Behind the propeller of an underwater vehicle, a tail cone must smooth the flow off the hub and cover the shaft nut. The hub is 58 mm across. Its aft face has a recess 50 mm across and 2 mm deep, with two M4 threads opposite each other at a radius of 15.5 mm. From the recess floor the nut stands 8.6 mm high and the shaft's end 11 mm. The cone turns at up to 3,500 rpm and works in sea water down to 300 m, where 3 MPa would crush a sealed hollow. It comes off whenever the propeller is changed. We need 100 a year.

At 300 m a closed hollow would see 3 MPa, so I let the water in. The cone is printed in tough resin, point up, with its base open towards the hub, and four 4 mm holes in its tapering end let air out and water through. Pressure is then equal on both sides, and a skin a little over 3 mm thick at its thinnest only has to survive handling.

The outline starts at the hub's 58 mm, swells to 60 mm and closes over 73 mm to a small blunt tip. A 49.6 mm lip drops into the hub's recess and centres the cone, which matters at 3,500 rpm. Two 13 mm posts carry the screws down to the hub. Their heads sit at the bottom of 9 mm bores, below the skin, and the opposite placing keeps the part in balance.

CAD program (CadQuery, mm):

```python
"""Spinner. Z runs aft along the shaft: the floor of the hub's recess lies at z = 167, the hub's aft face at z = 169."""

import math
import cadquery as cq

CLEARANCE = {2.5: 2.9, 3: 3.4, 4: 4.5, 5: 5.5, 6: 6.6}
HUB_R, HUB_Z = 29, (141, 169)
SPINNER_SKIN = [(HUB_R, HUB_Z[1]), (30, 180), (28.8, 190), (25.5, 200), (21, 210), (15.3, 220), (9, 230), (1, 242)]
SPINNER_SCREW_R, SPINNER_SCREW_CLOCKS, SPINNER_SEAT_Z, SPINNER_BORE = 15.5, (93, 273), 201, 9
SPINNER_VENT_R, SPINNER_VENT_CLOCKS, SPINNER_VENT_D = 17.4, (-27, 23, 153, 203), 4
HUB_RECESS_R, HUB_FACE_Z = 25, 167


def clock(angle, r):
    return r * math.sin(math.radians(angle)), r * math.cos(math.radians(angle))


def curved_section(points, *ends):
    """A smooth line of (radius, z), closed by straight lines through further points."""
    section = cq.Workplane("XZ").moveTo(*points[0]).spline(points[1:], includeCurrent=True)
    for end in ends:
        section = section.lineTo(*end)
    return section.close()


def bore(d, depth, places, z):
    """The tool for a plain hole at each place, from z up, or down where depth is negative."""
    return cq.Workplane("XY", origin=(0, 0, z)).pushPoints(places).circle(d / 2).extrude(depth)


lip_r, room = HUB_RECESS_R - 0.2, [(22, HUB_FACE_Z - 1), (25, 178), (25, 190), (22, 200), (17.4, 210), (11.5, 220), (5, 230)]
seats = [clock(angle, SPINNER_SCREW_R) for angle in SPINNER_SCREW_CLOCKS]
vents = [clock(angle, SPINNER_VENT_R) for angle in SPINNER_VENT_CLOCKS]

hollow = (
    curved_section(room, (0, room[-1][1]), (0, room[0][1]))
    .revolve(360, (0, 0), (0, 1))
    .cut(bore(SPINNER_BORE + 4, -80, seats, SPINNER_SKIN[-1][1]))
)
spinner = (
    curved_section(SPINNER_SKIN, (0, SPINNER_SKIN[-1][1]), (0, HUB_FACE_Z), (lip_r, HUB_FACE_Z), (lip_r, HUB_Z[1]))
    .revolve(360, (0, 0), (0, 1))
    .cut(hollow)
    .cut(bore(CLEARANCE[4], HUB_FACE_Z - SPINNER_SEAT_Z, seats, SPINNER_SEAT_Z))
    .cut(bore(SPINNER_BORE, 40, seats, SPINNER_SEAT_Z))
    .cut(bore(SPINNER_VENT_D, 30, vents, SPINNER_SEAT_Z))
)

result = spinner
```
